- Holds a cable clamp upright on a moving carriage, where six leads of 4 to 8 mm rise into a swinging boom.
- Datum: the carriage's top face, and the point on it directly below the boom's pivot, which is 100 mm up.
- Clamp: 76 wide, 16 high, 14 deep, with two M4 screws 66 mm apart. Its back lies 55 mm ahead of the pivot and its centre 58 mm up.
- Carriage: two M5 threads, 33 mm ahead of the pivot, 13 mm to each side.
- Bearing blocks leave 86 mm between them; a part 45 mm in radius turns round the pivot.
- The leads tug lightly at each stroke. Indoor dust.
- 100 a year.

The load is only the tug of six leads, so a bent angle of 3 mm DC01 sheet is enough, laser cut, bent once and zinc plated. The foot runs back from the upright toward the pivot, because the M5 threads lie there.

The upright's front face is at 55 mm, where the clamp's back has to be, and it ends 70 mm up, 12 mm above the M4 holes. Its top corner stays about 60 mm from the pivot, so the turning part clears it by 15 mm. The width is 84 mm: it backs the whole 76 mm clamp and leaves 1 mm to each bearing block. The inner bend radius equals the sheet's thickness. The holes are plain clearance holes, 5.5 and 4.5 mm, so the clamp needs nuts behind the sheet.

The model, in FreeCAD:

```python
"""Carriage bracket."""

import math
import FreeCAD as App
import Part
from FreeCAD import Vector

CLEAR = {3: 3.4, 4: 4.5, 5: 5.5, 6: 6.6, 8: 9, 10: 11, 12: 13.5, 16: 17.5}
CLAMP_HOLES = [(0, -33), (0, 33)]
ANGLE_T, ANGLE_W, ANGLE_PAST = 3, 84, 12  # thickness, width, and how far each end runs past its holes' centres
CARRIAGE_CLAMP = (-55, 58)
CARRIAGE_ANGLE_SCREWS = [(-33, -13), (-33, 13)]
X, Y, Z = Vector(1, 0, 0), Vector(0, 1, 0), Vector(0, 0, 1)


def hole(d, depth, origin, z=Z):
    return Part.makeCylinder(d / 2, depth, origin, z * -1)


def folded(points, thickness, radius):
    """The section of a bent strip, whose middle line runs through the points."""
    start, corner, end = [Vector(x, 0, z) for x, z in points]
    a, b = (start - corner).Length, (end - corner).Length
    u, v = (start - corner) * (1 / a), (end - corner) * (1 / b)
    t = thickness / 2
    bend = radius + t  # from the middle line to the bend's centre

    def at(along_u, along_v):
        return corner + u * along_u + v * along_v

    def arc_middle(r):
        return at(bend - r / math.sqrt(2), bend - r / math.sqrt(2))

    outer = [at(a, -t), at(bend, -t), at(-t, bend), at(-t, b)]
    inner = [at(t, b), at(t, bend), at(bend, t), at(a, t)]
    edges = [
        Part.LineSegment(outer[0], outer[1]).toShape(),
        Part.Arc(outer[1], arc_middle(radius + thickness), outer[2]).toShape(),
        Part.LineSegment(outer[2], outer[3]).toShape(),
        Part.LineSegment(outer[3], inner[0]).toShape(),
        Part.LineSegment(inner[0], inner[1]).toShape(),
        Part.Arc(inner[1], arc_middle(radius), inner[2]).toShape(),
        Part.LineSegment(inner[2], inner[3]).toShape(),
        Part.LineSegment(inner[3], outer[0]).toShape(),
    ]
    return Part.Face(Part.Wire(edges))


def angle_line(toe, clamp):
    """The middle line of a clamp's bracket: its foot from the toe, then up behind the clamp (x, z)."""
    x = clamp[0] + math.copysign(ANGLE_T / 2, toe - clamp[0])
    return [(toe, ANGLE_T / 2), (x, ANGLE_T / 2), (x, clamp[1] + ANGLE_PAST)]


CARRIAGE_ANGLE = angle_line(CARRIAGE_ANGLE_SCREWS[0][0] + ANGLE_PAST, CARRIAGE_CLAMP)
line = CARRIAGE_ANGLE
screw = 5
holes = CARRIAGE_ANGLE_SCREWS

x, top = line[-1]
section = folded(line, ANGLE_T, ANGLE_T).translated(Y * (-ANGLE_W / 2))
p = section.extrude(Y * ANGLE_W)
cuts = [hole(CLEAR[screw], ANGLE_T, Vector(hx, hy, ANGLE_T)) for hx, hy in holes]
cuts += [
    hole(CLEAR[4], ANGLE_T, Vector(x + ANGLE_T / 2, across, top - ANGLE_PAST + up), X)
    for up, across in CLAMP_HOLES
]

result = p.cut(cuts)
Part.show(result)
```
